Four of these drive a submerged pool cleaner; 120,000 a year. Datum: the wheel's inner face, on its axis.

- It turns on a 12 mm axle through two flanged plastic bushes, 14 mm outside and 12 long, flange 20 x 1 mm. Hub and flanges fit between thrust faces 1.5 mm inside and 41.5 mm outside the datum.
- Drive comes from a pinion of 15 teeth, module 2, 20°, 71 mm off the axis, lying 0.5 to 8.5 mm out. The wheel must turn at least five times slower. On the two front wheels a second such pinion, as far off the axis and as far out, takes the drive for a brush from the wheel.
- Torque: up to 3.9 N m.
- A soft tyre, 42 mm wide and 183 mm inside, must neither creep round nor come off.
- A cap plugs into a 25 mm bore at 51.5 mm, held by two opposite barbs 7.7 mm deep.
- Five trims have 2.4 mm pegs at (34, 17.3), (60, 19.6) and (16.3, 36).
- Sand, chlorine and sun.

A pinion 71 mm off the axis fits an internal ring of 86 teeth: (86 - 15) x 2 / 2 = 71. That gives 5.73 to 1, and the ring can be moulded into the rim, so the wheel is its own last gear. At 3.9 N m the tooth force is 3.9 / 0.086 = 45 N, which ASA teeth bear over 8 mm. They run up the whole rim with 0.6° of draft, so the core pulls straight out, and their wide gaps let sand pass.

The rim is 184 mm across, slightly larger than the tyre, which is stretched on. A bead 0.8 mm high holds it sideways. The bead is broken at each of the five spokes, and the gaps key the tyre against turning.

The hub is 40 mm long with a bush seat at each end, which leaves 1 mm of end play. The inside follows the pockets between the spokes, so the wall stays near 3 mm, except on the steep, long straight side of each pocket, where it is only 1.6 to 1.8 mm.

The part in CadQuery (millimetres):

```python
"""Wheel."""

import math
import cadquery as cq

DEEP_DRAFT = 0.6  # the ring's long teeth
TYRE_W = 42
RIM_R, BEAD_H, BEAD_W, BEAD_GAP = 92, 0.8, 5, 10  # the bead holds the tyre on, and a gap in it at each spoke drives the tyre
WHEEL_WALL = 3
SPOKES = 5
DISH = [(0, 51.5), (20, 51.5), (50, 50), (81, 45.5)]  # radius and height of the wheel's face
RIM_FACE = [(82, 44), (84.5, 44), (85.5, 42.5), (87, 42.5), (88, 44), (91, 44)]
POCKET_Z = 43
WINDOW_Z = 38
POCKET_FLOOR = [(20.5, 12.5, 1), (71.5, 17, 1), (65, 36, 30), (54, 49, 30), (42, 57.5, 8), (30, 57, 6), (14, 43.5, 6), (12, 18, 1)]
POCKET_RIM = [(20, 10.5, 1), (79.5, 15, 1), (73, 38, 30), (59, 58, 30), (39, 74, 16), (14, 74, 14), (2, 55, 12), (3.5, 19.5, 1)]
WINDOW_OUTLINE = [(26, 20.5, 1), (63.5, 23.5, 1), (59.5, 34, 30), (50.5, 45, 30), (41, 52, 5), (32, 52, 4), (19.5, 41, 4), (18, 24, 1)]
TRIM_PEGS, TRIM_PEG_D, CEMENT = [(34, 17.3), (60, 19.6), (16.3, 36)], 2.4, 0.1  # pegs, and the gap round them for solvent cement
TRIM_SLOT = (22, 25.6, 13.6, 18.6)  # at the inner end of each trim
HUB_D = 20
HUB_LONG = 40
CAP_SEAT_D = 25
CAP_Z = 51.5
CAP_CATCH = 7.7
CAP_TAB_W = 6
MODULE = 2
PRESSURE = 20
RING_TEETH = 86
RING_TIP_R, RING_ROOT_R, RING_THINNING = 84.5, 89, 0.45


def polar(centre, r, angle):
    return (centre[0] + r * math.cos(math.radians(angle)), centre[1] + r * math.sin(math.radians(angle)))


WHEEL_BUSH = dict(d=12, outer=14, long=12, flange=20, lip=1)


def tan(degrees):
    return math.tan(math.radians(degrees))


def oblong(x0, x1, y0, y1):
    return [(x0, y0), (x1, y0), (x1, y1), (x0, y1)]


def outline(points, z=0, grow=0):
    """A closed wire through anticlockwise points (x, y, corner radius), its sides moved out by grow."""
    n, spots = len(points), [cq.Vector(p[0], p[1], z) for p in points]
    ways = [(spots[(k + 1) % n] - spots[k]).normalized() for k in range(n)]
    ends = []
    for k, p in enumerate(points):
        a, b, sine = ways[k - 1], ways[k], ways[k - 1].cross(ways[k]).z
        corner = spots[k] + (a - b) * (grow / sine)
        if len(p) > 2:
            r = max(p[2] + math.copysign(1, sine) * grow, 0.4)
            back = r * abs(sine) / (1 + a.dot(b))
            ends.append((corner - a * back, corner + (b - a).normalized() * (math.hypot(r, back) - r), corner + b * back))
        else:
            ends.append((corner,))
    edges = []
    for here, there in zip(ends, ends[1:] + ends[:1]):
        edges += [cq.Edge.makeThreePointArc(*here)] if len(here) > 1 else []
        edges.append(cq.Edge.makeLine(here[-1], there[0]))
    return cq.Wire.assembleEdges(edges)


def flat(face):
    """A straight-sided face of a loft as a true plane; any other face as it is."""
    edges = sorted(face.Edges(), key=lambda e: e.Center().z)
    low, high = edges[0], edges[-1]
    if face.geomType() != "BSPLINE" or low.Length() - (low.endPoint() - low.startPoint()).Length > 1e-6:
        return face
    corners = [low.startPoint(), low.endPoint(), high.endPoint(), high.startPoint()]
    return cq.Face.makeFromWires(cq.Wire.makePolygon(corners, close=True))


def tapered(points, z0, z1, draft, grow=0, level=None):
    """An extrusion from z0 to z1 that narrows toward z1 by draft. The outline holds at level, or else at z0; grow moves its faces out."""
    level, way = z0 if level is None else level, math.copysign(1, z1 - z0)
    wires = [outline(points, z, grow / math.cos(math.radians(draft)) - (z - level) * way * tan(draft)) for z in (z0, z1)]
    loft = cq.Solid.makeLoft(wires, True)
    return cq.Solid.makeSolid(cq.Shell.makeShell([flat(f) for f in loft.Faces()]))


def turned(profile):
    """A profile (radius, z) revolved about Z."""
    return cq.Workplane("XZ").polyline(profile).close().revolve(360, (0, 0, 0), (0, 1, 0))


def round_about(shapes, count):
    return cq.Workplane("XY").newObject([s.rotate((0, 0, 0), (0, 0, 1), 360 * k / count) for k in range(count) for s in shapes])


def dish(down, edge):
    """The wheel's domed face, lowered by down, revolved with the given edge."""
    centre, start, mid, end = [(r, z - down) for r, z in DISH]
    return (
        cq.Workplane("XZ")
        .moveTo(*start)
        .threePointArc(mid, end)
        .polyline([*edge, (0, edge[-1][1]), centre], includeCurrent=True)
        .close()
        .revolve(360, (0, 0, 0), (0, 1, 0))
    )


def ring_room(top):
    """The room inside the toothed ring; the teeth run up the whole rim with draft, and their flanks are straight."""
    pitch = MODULE * RING_TEETH / 2
    half = lambda r: math.degrees(((math.pi * MODULE / 2 + RING_THINNING) / 2 - (r - pitch) * tan(PRESSURE - 1)) / r)
    corners = ((RING_TIP_R, -1), (RING_ROOT_R, -1), (RING_ROOT_R, 1), (RING_TIP_R, 1))
    return tapered([polar((0, 0), r, 360 * k / RING_TEETH + s * half(r)) for k in range(RING_TEETH) for r, s in corners], -1, top, DEEP_DRAFT, level=0)


def spoke_pocket(down=0):
    """The scalloped hollow between two spokes, with the flat window in its floor."""
    top = DISH[0][1] + 0.5
    scallop = cq.Solid.makeLoft([outline(POCKET_FLOOR, POCKET_Z - down, down / 3), outline(POCKET_RIM, top - down, down / 3)], True)
    return [scallop, tapered(WINDOW_OUTLINE, POCKET_Z + 1 - down, WINDOW_Z - down, 22, down * 0.6, level=POCKET_Z - down)]


def cap_slots():
    """The windows in which the hub cap's tabs catch."""
    return round_about([tapered(oblong(CAP_SEAT_D / 2 - 1.2, CAP_SEAT_D / 2 + 4, -CAP_TAB_W / 2 - 0.5, CAP_TAB_W / 2 + 0.5), CAP_Z - CAP_CATCH, HUB_LONG - 4, -3)], 2)


def tyre_bead(r):
    """The bead on a seat of that radius, in one length for each spoke."""
    middle, half, gap = TYRE_W / 2, BEAD_W / 2, math.degrees(BEAD_GAP / 2 / RIM_R)
    bead = (
        cq.Workplane("XZ")
        .polyline([(r - 0.5, middle - half), (r + BEAD_H, middle), (r - 0.5, middle + half)])
        .close()
        .revolve(360 / SPOKES - 2 * gap, (0, 0, 0), (0, 1, 0))
        .rotate((0, 0, 0), (0, 0, 1), gap)
    )
    return round_about(bead.vals(), SPOKES)


middle, lean, under = TYRE_W / 2, TYRE_W / 2 * tan(0.8), RIM_FACE[2][1] - WHEEL_WALL
seat, cup, long = WHEEL_BUSH["outer"] / 2, CAP_SEAT_D / 2, WHEEL_BUSH["long"] - WHEEL_BUSH["lip"]
barrel = [(RIM_R - lean, RIM_FACE[-1][1] - 1), (RIM_R, middle), (RIM_R - lean, 0.6), (RIM_R - 0.8, 0)]

room = dish(WHEEL_WALL, [(RIM_FACE[0][0], under - 1), (RIM_FACE[0][0], -2)]).cut(round_about(spoke_pocket(WHEEL_WALL), SPOKES))

wheel = dish(0, RIM_FACE + barrel).union(tyre_bead(RIM_R))
wheel = wheel.cut(round_about(spoke_pocket(), SPOKES)).cut(room)
wheel = wheel.union(turned([(0, 0), (HUB_D / 2 - 0.4, 0), (HUB_D / 2, HUB_LONG - 2.6), (cup + 2.3, HUB_LONG - 2.6), (cup + 2.5, CAP_Z - 1), (0, CAP_Z - 1)]))

bore = turned([(0, 0), (seat + 0.4, 0), (seat, 0.4), (seat, long), (seat - 0.3, long + 1), (seat - 0.5, middle), (seat - 0.3, HUB_LONG - long - 1), (seat, HUB_LONG - long), (seat, HUB_LONG - 0.4), (seat + 0.4, HUB_LONG), (cup - 0.15, HUB_LONG), (cup, CAP_Z), (0, CAP_Z)])
pegs = cq.Workplane("XY", origin=(0, 0, WINDOW_Z - 5)).pushPoints(TRIM_PEGS).circle(TRIM_PEG_D / 2 + CEMENT).extrude(POCKET_Z + 0.5 - (WINDOW_Z - 5))
wheel = wheel.cut(bore).cut(cap_slots()).cut(round_about(pegs.vals(), SPOKES))
wheel = wheel.cut(round_about([tapered(oblong(*TRIM_SLOT), POCKET_Z - WHEEL_WALL / 2, z, -3) for z in (WINDOW_Z - 2, POCKET_Z + 4)], SPOKES))

core = cq.Workplane("XY", origin=(0, 0, -2)).circle(RIM_FACE[0][0] - 1).extrude(under + 3)
wheel = wheel.cut(cq.Workplane(obj=ring_room(under)).cut(core))  # the toothed ring

result = wheel
```
